A three-phase tachogenerator needs the sheet for its stator core.

Inside turns a six-pole magnet ring, 35 mm in diameter and 9 mm long, with about 0.8 T at its surface. Outside, the core slides into a 62 mm bore and is bonded there; a 2.5 mm dowel stands 1.2 mm into that bore and sets the angle. The stack is 11 mm long.

The winding has three coils to a phase, each one pole pitch wide, with one coil side to a slot and 88 turns of 0.3 mm wire. The slots are powder coated before winding. Speed is up to 3000 rpm, so the field changes at up to 150 Hz. 110,000 sheets a year.

Nine coils with two sides each make 18 slots, 20° apart. The sheet is stamped from 0.5 mm varnished electrical steel; 22 make the stack, and thin sheets keep eddy currents low at 150 Hz.

The bore is 36 mm, which leaves 0.5 mm around the magnet. The teeth are parallel, 2.6 mm wide. Each gathers the flux of 6.3 mm of bore: 0.8 x 6.3 x 9 / (2.6 x 11) = 1.6 T, about as much as this steel carries easily. The ring behind the slots is 5 mm deep and sees some 1.2 T.

The slots have round bottoms and about 32 mm² of room. The 88 wires hold 6 mm² of copper, so winding through the 1.4 mm mouths is easy.

The outside is 61.95 mm, for a film of bond. The dowel's notch, 2.6 wide and 1.4 deep, lies behind a tooth, where it takes nothing from the narrow ring behind a slot.

CAD program (CadQuery, mm):

```python
"""Tacho lamination."""

from math import cos, radians, sin, tan
import cadquery as cq

SHEET = 0.5
SLOTS = 18
BOND = 0.05
OUTSIDE = 62
BORE = 36
TOOTH = 2.6
MOUTH = 1.4
TIP = 19
SLOT_END = 26
TIP_ROUND = 0.3
DOWEL_D = 2.5  # ISO 2338 m6
DOWEL_STANDS = 1.2  # how far into the bore
NOTCH_ANGLE = 270
NOTCH_PLAY = 0.1
SLOT_PITCH = 360 / SLOTS


def lean(height, angle):
    return height * tan(radians(angle))


def polar(radius, angle):
    return radius * cos(radians(angle)), radius * sin(radians(angle))


def half_slot(radius):
    """Half the width of a slot between parallel teeth."""
    return lean(radius, SLOT_PITCH / 2) - TOOTH / 2 / cos(radians(SLOT_PITCH / 2))


def slot_round():
    """Radius of a slot's round bottom."""
    rise = sin(radians(SLOT_PITCH / 2))
    return (SLOT_END * rise - TOOTH / 2) / (1 + rise)


def slot_room(start):
    """A slot from the radius start outward."""
    wide, middle = half_slot(start), SLOT_END - slot_round()
    x, y = polar(slot_round(), 90 + SLOT_PITCH / 2)
    return (
        cq.Workplane("XY")
        .moveTo(middle + x, y)
        .lineTo(start, wide)
        .lineTo(start, -wide)
        .lineTo(middle + x, -y)
        .threePointArc((SLOT_END, 0), (middle + x, y))
        .close()
        .extrude(SHEET)
    )


def slot_cutter():
    mouth = cq.Workplane("XY").center(BORE / 2, 0).rect(4, MOUTH).extrude(SHEET)
    return slot_room(TIP).edges("|Z").edges("<X").fillet(TIP_ROUND).union(mouth)


def stator_rim():
    notch = (
        cq.Workplane("XY")
        .center(OUTSIDE / 2, 0)
        .rect(2 * (DOWEL_STANDS + 2 * NOTCH_PLAY), DOWEL_D + NOTCH_PLAY)
        .extrude(SHEET)
        .edges("|Z")
        .fillet(TIP_ROUND)
        .rotate((0, 0, 0), (0, 0, 1), NOTCH_ANGLE)
    )
    return (
        cq.Workplane("XY")
        .circle((OUTSIDE - BOND) / 2)
        .circle(BORE / 2)
        .extrude(SHEET)
        .cut(notch)
    )


slot = slot_cutter()
sheet = stator_rim()
for i in range(SLOTS):
    sheet = sheet.cut(slot.rotate((0, 0, 0), (0, 0, 1), i * SLOT_PITCH))

result = sheet
```
